Six identical coils drive a linear motor, 1,800 a year, and each must give about 335 ampere-turns at the drive's 3 A, continuously. A coil slips over a tooth 5.4 mm wide, 38 mm long and 25 mm high, with slots 7.1 mm wide at both sides; the iron has 0.15 mm of epoxy on it. Its two ends are soldered into a board that stands 28.2 mm in front of the tooth's middle and is 0.8 mm thick, in 1.3 mm holes 4.6 mm apart and 15 mm below the root of the tooth. The coil is then cast in resin, which must cover it by 2 mm at the tooth's tip.

335 ampere-turns at 3 A need 112 turns. I take 1 mm enamelled wire: 112 x 0.785 mm² in a section of 6 x 22.5 mm fills 0.65 of it, which a winder can reach without pressing the wire. A turn is about 110 mm long, so the coil has 0.27 ohm and loses 2.4 W.

The eye is 6.5 x 40.4 mm, with corners rounded to 1.5 mm to spare the enamel. That leaves 0.55 mm to the bare tooth at each side. Outside, the coil is 18.5 mm wide and stays 0.55 mm short of the next tooth. Its height of 22.5 mm leaves 2.5 mm of tooth free for the resin.

There is no bobbin, because its walls would take copper's room. The coil is varnished and baked on the winding mandrel instead and keeps its shape. Both tails leave at the front end and pass 0.8 mm through the board.

The model, in CadQuery:

```python
"""Coil."""

import cadquery as cq


def row(count, pitch):
    return [(i - (count - 1) / 2) * pitch for i in range(count)]


MAGNET_L = 40
YOKE_H = 12
CORE_W = MAGNET_L - 2
COIL_H = 22.5
COIL_BUILD = 6
EYE_W = 6.5
EYE_L = CORE_W + 2.4
EYE_R = 1.5
WIRE_D = 1
COIL_END_Y = EYE_L / 2 + COIL_BUILD
BOARD_T = 0.8
BOARD_Y = COIL_END_Y + 2
TAIL_PITCH = 4.6
TAIL_Z = -27
TAIL_END_Y = BOARD_Y + BOARD_T + 0.8


eye = (
    cq.Workplane("XY")
    .rect(EYE_W, EYE_L)
    .extrude(-COIL_H)
    .edges("|Z")
    .fillet(EYE_R)
)

# tails, without the start's way out of the eye
tails = (
    cq.Workplane("XZ")
    .workplane(offset=TAIL_END_Y)
    .pushPoints([(x, TAIL_Z + YOKE_H) for x in row(2, TAIL_PITCH)])
    .circle(WIRE_D / 2)
    .extrude(-(TAIL_END_Y - COIL_END_Y + 1))
)

coil = (
    cq.Workplane("XY")
    .rect(EYE_W + 2 * COIL_BUILD, 2 * COIL_END_Y)
    .extrude(-COIL_H)
    .edges("|Z")
    .fillet(EYE_R + COIL_BUILD)
    .cut(eye)
    .union(tails)
)

result = coil
```
